An operator must see at a glance, to about 1°, that a welding positioner's cradle stands level. The indicator sits on the top edge of the cradle's cheek, a plate 20 mm thick whose edge is 182 mm above the tilt axis and has two M4 threads 16 mm apart along it; it is read against the middle of a fixed tab, 70 mm wide, whose edge stands 62 mm from the cheek's inner face. The cradle tilts 90° each way past a ring that reaches 175 mm from the axis and frame walls 193 mm from it; 200 a year.

One degree at 182 mm radius is 3.2 mm of travel. A tip 6 mm wide therefore shows an error of a degree as half its own width, which the eye catches once the tab's middle is marked. The screws have 0.25 mm of play each way in their holes, which can swing the tip 1.5 mm aside, or half a degree. So the tip is set on the mark with the cradle levelled, and only then are the screws tightened.

The pointer is a flat tongue, 59 mm long, so its tip ends 3 mm short of the tab and never rubs. It starts 30 mm wide over the cheek, where two 4.5 mm holes take the M4 screws, and tapers from there to the tip.

Lying flat on the cheek's edge, it passes 7 mm outside the ring and about 8 mm inside the frame walls at full tilt. It carries no load, so 2 mm DC01 is stiff enough. It is laser-cut without a bend, tumbled to take off the sharp edges, and powder-coated to stand out in fume.

The part in build123d (millimetres):

```python
"""Tilt pointer."""

import math
from typing import NamedTuple
from build123d import *

X, Y, Z = Vector(1, 0, 0), Vector(0, 1, 0), Vector(0, 0, 1)
CUT = Mode.SUBTRACT
SKIM = 1  # taken off the faces of weldments
PITCH = {3: 0.5, 4: 0.7, 5: 0.8, 6: 1, 8: 1.25, 10: 1.5, 12: 1.75, 16: 2}
CLEAR = {3: 3.4, 4: 4.5, 5: 5.5, 6: 6.6, 8: 9, 10: 11, 12: 13, 16: 18}
SINK = {3: 6.5, 4: 8, 5: 10, 6: 11, 8: 15, 10: 18, 12: 20, 16: 26}


def facing(way, x=0, y=0, z=0):
    """A plane at (x, y, z) that looks along way."""
    return Plane((x, y, z), x_dir=Y if abs(way.X) > 0.9 else X, z_dir=way)


def polar(r, degrees):
    return r * math.cos(math.radians(degrees)), r * math.sin(math.radians(degrees))


def ring(count, circle, start=None):
    """Spots on a bolt circle; the first lies half a step off the axis unless start is given."""
    return [polar(circle / 2, (180 / count if start is None else start) + 360 * k / count) for k in range(count)]


def grid(width, height, u=0, v=0):
    return [(u + i * width / 2, v + j * height / 2) for i, j in ((1, 1), (-1, 1), (-1, -1), (1, -1))]


def turned(profile, on=Plane.XY):
    """A solid of revolution about the plane's normal, from a closed outline of (diameter, height)."""
    corners = [p for k, p in enumerate(profile) if p != profile[k - 1]]
    return Solid.revolve(Face(Wire.make_polygon([(d / 2, 0, h) for d, h in corners])), 360, Axis.Z).transform_shape(on.reverse_transform)


def outline(corners):
    """A face from corners (u, v) or (u, v, radius)."""
    face = Face(Wire.make_polygon([c[:2] for c in corners]))
    for u, v, r in (c for c in corners if len(c) > 2):
        face = face.fillet_2d(r, [face.vertices().sort_by_distance((u, v, 0))[0]])
    return face if face.normal_at().Z > 0 else -face


def prism(face, low, high, on=Plane.XY):
    return Solid.extrude(on.offset(low) * face, on.z_dir * (high - low))


class Holes(NamedTuple):
    """Holes of one size. kind: drill, ream or tap. `sink` is a counterbore (diameter, depth), `top` what stands above the plane, `spare` what is drilled beyond a reamer,
    and `point` the depth of the drill's cone where the floor keeps it."""
    name: str
    on: Plane
    spots: list
    d: float
    depth: float
    kind: str = "drill"
    through: bool = False
    sink: tuple = (0, 0)
    top: float = 0
    fine: float = 0
    spare: float = 1
    point: float = 0

    @property
    def pitch(self):
        return self.fine or PITCH[self.d]

    def cutters(self):
        d, deep, (wide, sunk) = self.d, self.depth + self.through, self.sink
        end = [(0, -deep - self.point), (d, -deep)]
        if self.kind != "drill" and self.spare and not self.through:
            core, deeper = (d - self.pitch, deep + 3 * self.pitch) if self.kind == "tap" else (d - 0.2, deep + self.spare)
            end = [(0, -deeper), (core, -deeper), (core, -deep), (d, -deep)]
        mouth = [(d, -sunk), (wide, -sunk)] if wide else []
        one = turned([*end, *mouth, (wide or d, self.top + 0.5), (0, self.top + 0.5)])
        return [one.moved(place) for place in self.places()]

    def places(self, height=0):
        return [self.on.location * Pos(u, v, height) for u, v in self.spots]

    def heads(self):
        """Where the heads of the screws in these holes bear."""
        return self.places(-self.sink[1])

    def threads(self):
        return [{"male": False, "d": self.d, "pitch": self.pitch, "from": a.position, "to": b.position} for a, b in zip(self.places(), self.places(-self.depth))]


def tapped(name, on, spots, m, depth, through=False, fine=0):
    return Holes(name, on, spots, m, depth, "tap", through, fine=fine)


def cleared(name, on, spots, m, depth, sunk=None, top=0):
    """Clearance holes for metric screws, counterbored if sunk is given."""
    return Holes(name, on, spots, CLEAR[m], depth, through=True, sink=(0, 0) if sunk is None else (SINK[m], sunk), top=top)


def machine(*features):
    """Cuts features out of the piece that is being built."""
    for feature in features:
        add(feature.cutters(), mode=CUT)


def k_factor(radius, t):
    return 0.38 if radius <= t else 0.43 if radius <= 3 * t else 0.5


def allowance(angle, radius, t):
    return math.radians(abs(angle)) * (radius + k_factor(radius, t) * t)


class Sheet(NamedTuple):
    """A piece cut from sheet: its blank, thickness, bends (outermost first), and what is drilled or milled afterwards."""
    blank: Face
    t: float
    bends: list = []
    features: list = []

    def solids(self):
        rest, done = self.blank, []
        for a, b, angle, radius in self.bends:
            line = Plane(Vector(a), x_dir=Vector(b) - Vector(a), z_dir=Z)
            half = allowance(angle, radius, self.t) / 2
            band = lambda low, high: rest & (line * outline(grid(9000, high - low, 0, (low + high) / 2)))
            axis = Axis(line.from_local_coords((0, -half, radius + self.t if angle > 0 else -radius)), line.x_dir * math.copysign(1, angle))
            turn = lambda solid: solid.moved(Pos(line.y_dir * -2 * half)).rotate(axis, abs(angle))
            done = [(p, turn(s) if line.to_local_coords(p).Y > half else s) for p, s in done]
            done += [(line.origin, turn(prism(f, 0, self.t))) for f in band(half, 3000).faces()]
            for zone in band(-half, half).faces():
                span = line.to_local_coords(zone).bounding_box()
                edge = Face(Wire.make_polygon([line.from_local_coords((u, -half, w)) for u, w in grid(span.size.X, self.t, span.center().X, self.t / 2)]))
                done.append((line.origin, Solid.revolve(edge, abs(angle), axis)))
            rest = band(-3000, -half).faces()[0]
        return [prism(rest, 0, self.t), *(s for _, s in done)]


def disc(d, u=0, v=0):
    return Face(Wire.make_circle(d / 2, Plane((u, v, 0))))


def pad(width, height, r, u=0, v=0):
    return outline([(*p, r) if r else p for p in grid(width, height, u, v)])


def pierced(face, *holes):
    """A blank less its holes; each is a face, or (diameter, spots)."""
    return face.cut(*[f for h in holes for f in ([disc(h[0], *p) for p in h[1]] if isinstance(h, tuple) else [h])]).faces()[0]


def top(t):
    """The upper face of a plate."""
    return Plane.XY.offset(t)


class Servo(NamedTuple):
    label: str
    frame: int
    length: int
    pilot: int
    circle: int
    m: int
    flange: int
    shaft: int
    reach: int
    grams: int
    torque: float
    plug: int

    def bolts(self):
        return cleared("flange bolts", facing(-Z, z=-self.flange), ring(4, self.circle), self.m, self.flange)

    def outline(self):
        return (pad(self.frame, self.frame, 0) & disc(self.circle + 2 * self.m + 1)).faces()[0]

    def end_hole(self):
        return tapped("shaft end", top(self.reach), [(0, 0)], 6 if self.m > 5 else 4, 15 if self.m > 5 else 8)

    def plugs(self):
        """Where the power and brake lead and the encoder lead end."""
        if not self.plug:
            return [Vector(12, self.frame / 2 - 3.5, w - 0.9 * self.length) for w in (3, -3)]
        return [Vector(0, self.frame / 2 + self.plug, -f * self.length) for f in (0.7, 0.9)]


SERVO_3KW = Servo("AC servo motor 3 kW 220 V 14 A, 3500 rpm at most, frame 130, 24 V brake, 17-bit multi-turn encoder", 130, 170, 110, 145, 8, 12, 22, 45, 11500, 14.3, 24)


class Cycloid(NamedTuple):
    label: str
    d: int
    pilot: int
    out: int
    front: int
    flange: int
    rear: int
    case_circle: int
    case_m: int
    out_circle: int
    out_count: int
    out_m: int
    adapter: int
    boss: int
    servo: Servo
    grams: int
    ratio: int
    port_m: int

    def case_spots(self):
        return ring(16, self.case_circle)

    def out_holes(self):
        return tapped("output bolts", Plane.XY, ring(self.out_count, self.out_circle), self.out_m, 21)

    def back(self):
        return -self.front - self.flange

    def seat(self):
        return self.back() - self.adapter

    def motor(self):
        return self.seat() - ADAPTER_BOSS

    def races(self):
        """Where the two main bearings stand."""
        return [-10 - RACE, self.back() - self.rear + 8]


ADAPTER_BOSS, RACE = 8, 10
BIG = Cycloid("cycloidal reducer size 125, 121:1, 1225 N m", 221, 186, 168, 46, 22, 12, 203, 10, 136, 12, 12, 26, 170, SERVO_3KW, 13900, 121, 8)
FRAME_HALF = 352
UPRIGHT_T = 20
UPRIGHT_IN = FRAME_HALF - UPRIGHT_T
TILT_FACE = UPRIGHT_IN + SKIM
CHEEK_PILOT = 3
TILT_OUTPUT = BIG.front - TILT_FACE
CHEEK_T = 20
CHEEK_IN = CHEEK_PILOT - TILT_OUTPUT - CHEEK_T
POINTER_T, POINTER_SPOTS = 2, [(CHEEK_T / 2, -8), (CHEEK_T / 2, 8)]
POINTER = Sheet(pierced(outline([(0, -15, 3), (CHEEK_T, -15, 6), (UPRIGHT_IN - CHEEK_IN - 3, -3, 2), (UPRIGHT_IN - CHEEK_IN - 3, 3, 2), (CHEEK_T, 15, 6), (0, 15, 3)]), (CLEAR[4], POINTER_SPOTS)), POINTER_T)
sheet = POINTER

with BuildPart() as part:
    add(sheet.solids())
    machine(*sheet.features)

result = part.part
```
